- Guides the sliding arm of a floor lamp at the top of its column and holds the screw that locks it.
- Datum: the flat top of the column's cuff, which is leather-covered and 30 mm across. The leather's upper edge must be hidden.
- The cuff has an M24 × 1 internal thread, 28 mm deep from the datum.
- The arm is a polished tube, 12.7 mm in diameter, that slides and turns.
- The arm's lower end carries a 22 mm bush. It must be stopped 26 mm below the datum.
- An M6 × 0.75 clamp screw acts on the arm from the front, 58 mm above the datum, with up to 330 N. Its head is 18 mm across.
- The arm can load the guide with 12 N·m.
- Dry rooms; 1,200 a year.

Length matters most here, because the arm's moment becomes a pair of side forces. The sleeve reaches 72 mm above the cuff and 26 mm below it. Over 98 mm, 12 N·m gives about 120 N at each end.

A 13 mm bore leaves 0.3 mm of play, so the arm can tilt only 0.18 degrees. It is also a stock reamer size. The outside is 22 mm, which leaves a 4.5 mm wall for the clamp screw: six threads at 0.75 mm pitch.

The lower end is the bush's stop. Above it, 24 mm of M24 × 1 thread ends in a 2 mm relief, so the flange seats flat. That flange, 32 mm across and 3 mm thick, covers the leather's edge.

The whole piece is turned from one bar of brass C360, then cross-drilled, tapped, polished and lacquered. The thread's start is timed so that the screw faces forward.

CAD program (FreeCAD, mm):

```python
"""Lock sleeve. Its flange, on z = 0, is the cuff's upper ring."""

import FreeCAD as App
import Part
from FreeCAD import Vector

EDGE, LEAD = 0.4, 0.6  # broken edge and lead-in
RING_D = 32
RING_T = 3
RING_R = 1
SLEEVE_D, SLEEVE_H = 22, 72
SLEEVE_BORE = 13
SPIGOT_D = 24
SPIGOT_L = 26
RELIEF_D = 22.4
RELIEF_W = 2
KNOB_DOWN = 14
SCREW_D = 6


def circles_at(shape, z):
    return [
        e for e in shape.Edges
        if isinstance(e.Curve, Part.Circle) and abs(e.Curve.Center.z - z) < 1e-6
    ]


ring = Part.makeCylinder(RING_D / 2, RING_T)
ring = ring.makeFillet(RING_R, circles_at(ring, 0) + circles_at(ring, RING_T))
relief = Part.makeCylinder(RELIEF_D / 2, RELIEF_W, Vector(0, 0, -RELIEF_W))
spigot = Part.makeCylinder(SPIGOT_D / 2, SPIGOT_L - RELIEF_W, Vector(0, 0, -SPIGOT_L))
spigot = spigot.makeChamfer(LEAD, circles_at(spigot, -SPIGOT_L))
screw = Part.makeCylinder(
    SCREW_D / 2, SLEEVE_D, Vector(0, 0, SLEEVE_H - KNOB_DOWN), Vector(0, -1, 0)
)
bore = Part.makeCylinder(SLEEVE_BORE / 2, SPIGOT_L + SLEEVE_H, Vector(0, 0, -SPIGOT_L))

sleeve = Part.makeCylinder(SLEEVE_D / 2, SLEEVE_H)
sleeve = sleeve.makeFillet(RING_R, circles_at(sleeve, SLEEVE_H))
sleeve = sleeve.fuse(ring).fuse(relief).fuse(spigot).removeSplitter()
sleeve = sleeve.cut(bore).removeSplitter()
bore_ends = [
    e for e in circles_at(sleeve, SLEEVE_H) + circles_at(sleeve, -SPIGOT_L)
    if abs(e.Curve.Radius - SLEEVE_BORE / 2) < 1e-6
]
sleeve = sleeve.makeChamfer(EDGE, bore_ends)
sleeve = sleeve.cut(screw)

result = sleeve
Part.show(result)
```
